Pulling a pin arms our underwater vehicle. We need the holder for that pin on the outside of the tail, whose skin is nearly a cylinder of 100 mm radius.

Take a point on the skin as datum, x aft along the hull. The pin is 8 mm in diameter and lies parallel to the hull, its axis 7 mm above the skin. It goes in from aft, and its tip stops at x = −6. A magnet sits in that tip. Under it a potted switch, 6 mm in diameter, is centred at x = −7 and stands 1.5 mm out of the skin. Nothing magnetic may come near.

An O-ring on the pin, 9.2 mm across when free and 15 mm behind the tip at its centre line, must hold it by friction until a cord draws it aft. The holder is submerged to 100 m and lies in sun on deck. Water and air must not lock the pin in. One per vehicle, 30 a year.

The holder must place a magnet over a switch and grip a pin lightly. The loads are small and magnetic steel is ruled out, so I print it solid in ASA, which stands sun and salt water. The bore is drilled after printing so that the O-ring runs on a true wall.

The block is 28 × 26 mm and 13 mm high, hollowed underneath to the skin's radius. The pin's bore is 8.4 mm across and 20 mm deep, with a countersunk mouth. It squeezes the 1.5 mm cord by 0.4 mm, or 27 %. A 2 mm vent runs from its inner end to the front face, so the pin neither traps air going in nor sucks coming out.

A pocket 6.4 mm across and 1.5 mm deep takes the switch and leaves 1.3 mm of plastic under the bore. Two 2.2 mm screws stand at opposite corners, clear of the bore, with their heads sunk to 3 mm above the skin.

The model, in CadQuery:

```python
"""Key block. Z out of the tail cover's skin, X aft."""

import cadquery as cq

HULL_R = 100
PRINT_GAP = 0.2  # room on each side of a printed seat
KEY_BLOCK = (28, 26, 13)  # along, across, above the skin
KEY_D = 8
KEY_IN = 20
KEY_RISE = 7
KEY_SCREWS = [(-7, 8.5), (7, -8.5)]
REED_D = 6
REED_X = -7
KEY_VENT = 2  # lets air and water out of the key's bore

KEY_SCREW_SEAT = 3  # the heads of the block's two screws sit this far above the skin

length, width, height = KEY_BLOCK

block = (
    cq.Workplane("XY", origin=(0, 0, -2))
    .box(length, width, height + 2, centered=(True, True, False))
    .edges("|Z")
    .fillet(4)
    .faces(">Z")
    .edges()
    .fillet(1)
)
hull = cq.Workplane("YZ", origin=(-length, 0, -HULL_R)).circle(HULL_R).extrude(2 * length)

# The key's bore, with a countersunk mouth and the drill's point at its end
r = KEY_D / 2 + PRINT_GAP
mouth = (KEY_D + 1.6) / 2
key_bore = (
    cq.Workplane("XZ", origin=(length / 2, 0, KEY_RISE))
    .polyline(
        [
            (1, 0),
            (1, mouth),
            (0, mouth),
            (r - mouth, r),
            (-KEY_IN, r),
            (-KEY_IN - 0.6 * r, 0),
        ]
    )
    .close()
    .revolve(360, (0, 0, 0), (1, 0, 0))
)
vent = (
    cq.Workplane("YZ", origin=(-length / 2, 0, KEY_RISE))
    .circle(KEY_VENT / 2)
    .extrude(length - KEY_IN)
)
reed_pocket = (
    cq.Workplane("XY", origin=(REED_X, 0, -1))
    .circle(REED_D / 2 + PRINT_GAP)
    .extrude(1 + 1.5)
)

result = (
    block.cut(hull)
    .cut(key_bore)
    .cut(vent)
    .cut(reed_pocket)
    .faces(">Z")
    .workplane(origin=(0, 0, height))
    .pushPoints(KEY_SCREWS)
    .cboreHole(2.6, 5, height - KEY_SCREW_SEAT)
)
```
